A toothed belt in a robot's wrist runs between two fixed shafts, so something else must take up its slack. A roller presses on its back; this part carries the roller and sets it.

- Roller: a bought ball bearing, 12 mm bore, 24 outside, 10 wide.
- Mounting: a flat aluminium face with one M4 thread, 9 mm deep.
- The belt is 9 mm wide, its middle 7.5 mm above that face.
- The roller must shift by at least 4 mm in all, toward and away from the belt, and be set from above with ordinary hand tools.
- The belt pushes on the roller with up to 100 N, and the setting must hold.
- 16 mm of height is free above the face.

Quantity: 1,500 a year.

With a single thread to work from, an eccentric is the simplest adjuster: turn it, then tighten the screw. A slotted slide would need a second fixing.

The 4.5 mm screw hole lies 2.5 mm off the centre of a Ø12 journal, so half a turn moves the roller by 5 mm. This leaves 1.25 mm of wall beside the hole, which is one reason for C45 steel.

Below the journal is a Ø15.5 foot, 2.5 mm high. It lifts the 10 mm roller so that its middle is 7.5 mm up, level with the belt's. Flats on the foot would miss the brief: they would lie under the Ø24 roller, where a spanner can come in only from the side and must be thinner than 2.5 mm, while an ordinary 13 mm one is about 5 mm thick. So the foot is round, and the journal's top has a hexagon socket, 4 mm deep. An ordinary 2.5 mm key turns the eccentric there from above, and holds it while a second one tightens the screw. The socket's centre is 3.5 mm from the journal's, on the side away from the screw hole, where it clears the screw's Ø7.6 head by 0.9 mm and keeps 1.2 mm of wall. The belt can turn the eccentric with only 100 N × 2.5 mm = 0.25 N m, which the clamped foot resists by friction.

The journal is 10.2 mm long, so the part ends 12.7 mm above the face and leaves 3.3 mm for the screw's head. An M4 button head, 2.2 mm high, fits; a cap head, 4 mm high, does not. The part is turned from bar, and the screw hole is milled. For the socket a 2.6 mm hole is drilled 6 mm deep and the hexagon is broached into it; the last 2 mm take the chips.

The model, in CadQuery:

```python
"""Idler eccentric."""

import math
import cadquery as cq

M4_CLEAR = 4.5
BEARING_3901 = (12, 24, 10)
IDLER_THROW = 2.5
IDLER_FOOT = (15.5, 2.5)  # across, high
IDLER_SOCKET = (2.55, 4, 3.5)  # for a 2.5 mm key, which turns and holds the eccentric from above: across flats, deep, from the journal's middle
SOCKET_PILOT = (2.6, 6)  # the hole that it is broached into, with room for the chips


def polar(radius, angle):
    return radius * math.cos(math.radians(angle)), radius * math.sin(math.radians(angle))


IDLER_L = IDLER_FOOT[1] + BEARING_3901[2] + 0.2

# foot and journal
eccentric = (
    cq.Workplane("XY")
    .circle(IDLER_FOOT[0] / 2)
    .extrude(IDLER_FOOT[1])
    .faces(">Z")
    .workplane()
    .circle(BEARING_3901[0] / 2)
    .extrude(IDLER_L - IDLER_FOOT[1])
    .faces("<Z or >Z")
    .edges()
    .chamfer(0.3)
)

# screw hole
eccentric = (
    eccentric.copyWorkplane(cq.Workplane("XY", origin=(-IDLER_THROW, 0, IDLER_L)))
    .hole(M4_CLEAR)
)

# key socket
socket = cq.Workplane("XY", origin=(IDLER_SOCKET[2], 0, IDLER_L))
hexagon = [polar(IDLER_SOCKET[0] / math.sqrt(3), a) for a in range(30, 390, 60)]
eccentric = (
    eccentric.copyWorkplane(socket)
    .hole(*SOCKET_PILOT)
    .cut(socket.polyline(hexagon).close().extrude(-IDLER_SOCKET[1]))
)

result = eccentric
```
